- Stays on a robot arm's tool flange, so that a gripper with its camera can be taken off and put back in the same place.
- Above: ISO 9409-1-50-4-M6 flange, 77 mm over its skirt. Recess 31.5 H7, four M6 threads on a 50 mm circle at 45°, and a 6 mm dowel on that circle at 0°. Wires come down through the middle.
- Below, with the gripper's top as datum: holes for M4 screws at (±28, ±9), put in from underneath; 3 mm dowel holes at (0, 28) and (−25, 0).
- A round contact block, 24 mm in diameter and 4 mm high, sits 5 mm above the datum. The gripper's plug rises to meet it.
- Two leads, 1.8 and 1.2 mm, run from the plug out towards −y.
- Load: 5 kg; up to 54 N m if the wrist drives against something.
- 120 a year, for damp cold stores.

Two bolt patterns have to share one disc without getting in each other's way. I turn it from 6061-T6, 77 mm in diameter to match the flange and 11 mm thick, and mill the holes.

A spigot of 31.46 mm centres it in the flange's recess, and a 6.1 mm hole passes over the dowel. The four M6 heads sink into counterbores 6.5 mm deep, so they end 0.5 mm inside the face and the gripper lies flat. Under them 4.5 mm of metal remains.

The gripper's M4 screws find threads through the full 11 mm. In the weaker direction, 54 N m over an 18 mm pitch puts 1.5 kN on each, which an M4 bears. Two 3 mm dowels are pressed in here and stay when the gripper comes off.

The 24 mm bore is 9 mm deep, so the contact block rests on a shoulder; a 16 mm hole above it passes the wires. A slot, 4.8 × 3.2 mm, takes the two leads out to the rim.

CAD program (FreeCAD, mm):

```python
"""Adapter. Stays on the ISO flange, with the tool's contacts in its bore."""

import math

import FreeCAD as App
import Part
from FreeCAD import Vector

CLEAR = {2: 2.4, 2.5: 2.9, 3: 3.4, 4: 4.5, 5: 5.5, 6: 6.6, 8: 9}  # clearance holes, ISO 273


def circle_of(pcd, n, start=0):
    return [(pcd / 2 * math.cos(a), pcd / 2 * math.sin(a)) for a in (math.radians(start + k * 360 / n) for k in range(n))]


def corners_of(w, h, x=0, y=0):
    return [(x + i * w / 2, y + k * h / 2) for i in (-1, 1) for k in (-1, 1)]


PLAY = 0.04  # off the shaft, at every pilot
UNDERSIZE = 0.02  # of a hole that a dowel is pressed into
TOOL_D = 77
TOOL_PCD = 50
TOOL_RECESS = 31.5
ADAPTER_T = 11
CONTACT_D, CONTACT_Z, LEAD_SLOT = 24, (-1, 5, 9), (4.8, 3.2)  # the gripper's plug and the contacts over it; the slot for the camera's and the sensor's leads
GRIP_SCREWS = corners_of(56, 18)
GRIP_PINS = [(0, 28), (-25, 0)]


def turned(*points):
    """Half section of a round piece through (radius, z); a third number is a chamfer on that corner."""
    corners = []
    for before, at, after in zip(points[-1:] + points[:-1], points, points[1:] + points[:1]):
        here = Vector(at[0], 0, at[1])
        if len(at) > 2:
            for p in (before, after):
                corners.append(here + (Vector(p[0], 0, p[1]) - here).normalize() * at[2])
        else:
            corners.append(here)
    return Part.Face(Part.makePolygon(corners + corners[:1]))


def discs(d, spots, h):
    """Cylinders of one diameter."""
    return [Part.makeCylinder(d / 2, h, Vector(x, y, 0)) for x, y in spots]


bore, stop, way, spigot = CONTACT_D / 2, CONTACT_Z[2], CONTACT_D / 2 - 4, (TOOL_RECESS - PLAY) / 2
half = turned((bore, 0, 0.5), (TOOL_D / 2, 0, 1), (TOOL_D / 2, ADAPTER_T, 1), (spigot, ADAPTER_T), (spigot, ADAPTER_T + 3, 0.5), (way, ADAPTER_T + 3, 0.5),
              (way, stop), (bore, stop))
adapter = half.revolve(Vector(0, 0, 0), Vector(0, 0, 1), 360)
adapter = adapter.cut(discs(CLEAR[6], circle_of(TOOL_PCD, 4, 45), ADAPTER_T))
adapter = adapter.cut(discs(11, circle_of(TOOL_PCD, 4, 45), 6.5))
adapter = adapter.cut(discs(6.1, circle_of(TOOL_PCD, 1), ADAPTER_T))
adapter = adapter.cut(discs(4, GRIP_SCREWS, ADAPTER_T))
adapter = adapter.cut(discs(3 - UNDERSIZE, GRIP_PINS, ADAPTER_T))
adapter = adapter.cut(Part.makeBox(LEAD_SLOT[0], TOOL_D, LEAD_SLOT[1], Vector(-LEAD_SLOT[0] / 2, -TOOL_D, 0)))

result = adapter
Part.show(result)
```
